- The job: close the rear of a PCIe accelerator card and clamp its board against a frame in front. Needed: 100,000 a year.
- Datum: x from the bracket's outer face, y up from its tongue tips, z from the board's component face.
- Board: x 3.5 to 266.3, y 30.2 to 124, back at z -1.57. Nothing may pass z -4.24.
- Front cover: starts at z 9, outline x 1.2 to 268.6, y 27.91 to 126.31.
- M2.5 countersunk screws, flush, at y 37 (x 55, 160, 200, 238), y 115.8 (x 66.8, 123.6, 200, 238), and 25/33.5, 25/111.5, 258/33.5, 258/120.7.
- A steel plate 80 × 65, centred on 128/78.5, reaches z -3.82.
- Keep open: card edge and latch, x 46.9 to 160.7 at y 27.91, narrowing to 158.3 at y 31.31; air window and the front cover's end frame, from z 3.4, up to y 117.5; power socket, 20.6 wide at y 100; three link covers, 48.4 wide, at x 38.4, 95.2 and 152, above y 117.8 and up to z 2.6.

Only 2.67 mm is free behind the board, and twelve screw heads must sink into it. A shallow die-cast tray in A380 gives floor, rim and bosses in one shot; it is then countersunk and painted black.

The floor is 1.5 mm thick and ends 2.57 mm behind the board. Low bosses, 1.07 mm high, meet the board. Floor and boss together give each countersink 2.57 mm of metal, where the floor alone would leave almost nothing under the head.

The steel plate is too thick to lie inside the floor, so the floor opens round it with 0.6 mm of play. The rim rises to z 8.7, 0.3 mm short of the front cover, so the two castings never fight over the seam. It is 1.3 mm thick at its edge and about 1.6 mm at the floor, because its inside leans 3° and its outside 1.4° to leave the die. Gaps in the rim free the card edge, air window and socket, and three openings take the link covers.

The latch shares the card edge's gap. Its room is widest at the card's lower edge, where the rim stands, and reaches x 160.7 there. The gap therefore ends at x 161.7, and at 162.6 by the seam, which gives the latch at least 1 mm of play. A gap that ended at x 158.3, where the room is narrowest, would leave the rim up to 2.2 mm inside it.

CAD program (FreeCAD, mm):

```python
"""Back cover."""

import FreeCAD as App
import Part
from FreeCAD import Vector
from math import cos, radians, sin, tan

BOARD_T, CARD_H, EDGE_Y, TAB_H = 1.57, 111.15, 15.16, 12.75
KEY_X = 59.05
TAB_X0 = KEY_X - 12.15
X0, X1, Y0, Y1 = 1.2, 268.6, EDGE_Y + TAB_H, EDGE_Y + CARD_H
BACK_Z = -BOARD_T - 2.57
SEAM_Z = 9
WINDOW_Y = 73.5
END_PITCH_Y = 82
FIELD_R, FIELD_DEPTH = 2.5, 0.9  # the bracket's sunk field, which the rim must clear
FIELD_H = END_PITCH_Y + 2 * FIELD_R
CLEAR_D = 2.9
CSK_D = 5.6
SHROUD_SCREWS = [(25, 33.5), (25, 111.5), (258, 33.5), (258, 120.7)]
CAST_R = 0.8
NOTCH_X = 151
NOTCH_W = 19.4  # the latch's room at the card's lower edge, where it is widest
SILL_Z = 3.4
FIELD_CLEAR_Y = WINDOW_Y + FIELD_H / 2 + FIELD_DEPTH + 0.5
BACK_FLOOR, BACK_RIM, SEAM_GAP, BOSS_D = 1.5, 1.3, 0.3, 5.4
BACK_DRAFT, BACK_CORE_DRAFT = 1.4, 3  # the rim leans to leave the die
LINK_X, LINK_PITCH, LINK_W, LINK_Y, LINK_Z = 95.2, 56.8, 48.8, 117.4, 3
LINKS = [LINK_X + k * LINK_PITCH for k in (-1, 0, 1)]
COVER_SCREWS = [(x, 37) for x in (55, 160, 200, 238)] + [(x, 115.8) for x in (LINK_X - LINK_PITCH / 2, LINK_X + LINK_PITCH / 2, 200, 238)]
GPU_X = 128
GPU_Y = 78.5
SOCKET_Y = 100
SOCKET_W = 20.6
FIN_L = 59
STACK_GAP = 9
CLAMP_L, CLAMP_W = FIN_L + STACK_GAP, 54
RETAINER_L = CLAMP_L + 12
RETAINER_W = CLAMP_W + 11
RETAINER_R = 6


def outline(x0, y0, x1, y1, r, z):
    """A rectangular wire at height z, with corners of radius r."""
    if not r:
        return Part.makePolygon([Vector(x0, y0, z), Vector(x1, y0, z), Vector(x1, y1, z), Vector(x0, y1, z), Vector(x0, y0, z)])
    up = Vector(0, 0, 1)
    return Part.Wire([
        Part.LineSegment(Vector(x0 + r, y0, z), Vector(x1 - r, y0, z)).toShape(),
        Part.makeCircle(r, Vector(x1 - r, y0 + r, z), up, 270, 360),
        Part.LineSegment(Vector(x1, y0 + r, z), Vector(x1, y1 - r, z)).toShape(),
        Part.makeCircle(r, Vector(x1 - r, y1 - r, z), up, 0, 90),
        Part.LineSegment(Vector(x1 - r, y1, z), Vector(x0 + r, y1, z)).toShape(),
        Part.makeCircle(r, Vector(x0 + r, y1 - r, z), up, 90, 180),
        Part.LineSegment(Vector(x0, y1 - r, z), Vector(x0, y0 + r, z)).toShape(),
        Part.makeCircle(r, Vector(x0 + r, y0 + r, z), up, 180, 270),
    ])


def drafted(x0, y0, x1, y1, r, z0, z1, draft):
    """A prism that has these corners at z0 and narrows toward z1 (a negative draft widens it)."""
    inset = abs(z1 - z0) * tan(radians(draft))
    start = outline(x0, y0, x1, y1, r, z0)
    end = outline(x0 + inset, y0 + inset, x1 - inset, y1 - inset, r - inset if r else 0, z1)
    return Part.makeLoft([start, end], True, True)


def boss(d, height, draft):
    """A drafted boss that rises from z = 0 to an end d across, with a fillet at its foot."""
    a = radians(draft)
    foot = d / 2 + height * tan(a)
    t = CAST_R * tan(radians(90 - draft) / 2)  # from the corner to the ends of the fillet
    mid = radians(225 + draft / 2)
    fillet_start = Vector(foot + t, 0, 0)
    fillet_mid = Vector(foot + t + CAST_R * cos(mid), 0, CAST_R + CAST_R * sin(mid))
    fillet_end = Vector(foot - t * sin(a), 0, t * cos(a))
    below = Part.makePolygon([Vector(0, 0, -0.2), Vector(foot + 0.8, 0, -0.2), Vector(foot + 0.8, 0, 0), fillet_start])
    fillet = Part.Arc(fillet_start, fillet_mid, fillet_end).toShape()
    above = Part.makePolygon([fillet_end, Vector(d / 2, 0, height), Vector(0, 0, height), Vector(0, 0, -0.2)])
    profile = Part.Wire(below.Edges + [fillet] + above.Edges)
    return Part.Face(profile).revolve(Vector(0, 0, 0), Vector(0, 0, 1), 360)


def back_room():
    """The inside of the back cover's tray, with the gaps in its rim."""
    top = SEAM_Z - SEAM_GAP
    tray = drafted(X0 + BACK_RIM, Y0 + BACK_RIM, X1 - BACK_RIM, Y1 - BACK_RIM, 2, top, BACK_Z + BACK_FLOOR, BACK_CORE_DRAFT)
    gaps = [drafted(TAB_X0 - 1, Y0 - 3, NOTCH_X + NOTCH_W / 2 + 1, Y0 + 4, 0, -BOARD_T - 0.4, top, -5),  # card edge and the slot's latch
            drafted(X0 - 3, Y0 - 3, X0 + 4, FIELD_CLEAR_Y, 0, SILL_Z - 1, top, -5),  # air window
            drafted(X1 - 4, SOCKET_Y - SOCKET_W / 2 - 0.6, X1 + 3, SOCKET_Y + SOCKET_W / 2 + 0.6, 0, -0.5, top, -5)]  # power socket
    floor = min(tray.Faces, key=lambda f: f.CenterOfMass.z)
    room = tray.makeFillet(CAST_R, floor.Edges)
    for gap in gaps:
        room = room.fuse(gap)
    return room.removeSplitter()


def link_openings():
    return [drafted(x - LINK_W / 2, LINK_Y, x + LINK_W / 2, Y1 + 3, 1, LINK_Z, BACK_Z, -3) for x in LINKS]


cover = drafted(X0, Y0, X1, Y1, 0.5, SEAM_Z - SEAM_GAP, BACK_Z, BACK_DRAFT).cut(back_room())

post = boss(BOSS_D, -BOARD_T - BACK_Z - BACK_FLOOR, 10)
for x, y in COVER_SCREWS + SHROUD_SCREWS:
    cover = cover.fuse(post.translated(Vector(x, y, BACK_Z + BACK_FLOOR)))
cover = cover.removeSplitter()

for opening in link_openings():
    cover = cover.cut(opening)

l, w = RETAINER_L / 2 + 0.6, RETAINER_W / 2 + 0.6
cover = cover.cut(drafted(GPU_X - l, GPU_Y - w, GPU_X + l, GPU_Y + w, RETAINER_R, BACK_Z + BACK_FLOOR, BACK_Z, -8))

# the screws enter from the back
screw = Part.makeCylinder(CLEAR_D / 2, 3).fuse(Part.makeCone(CSK_D / 2, 0, CSK_D / 2))
for x, y in COVER_SCREWS + SHROUD_SCREWS:
    cover = cover.cut(screw.translated(Vector(x, y, BACK_Z)))

result = cover.removeSplitter()
Part.show(result)
```
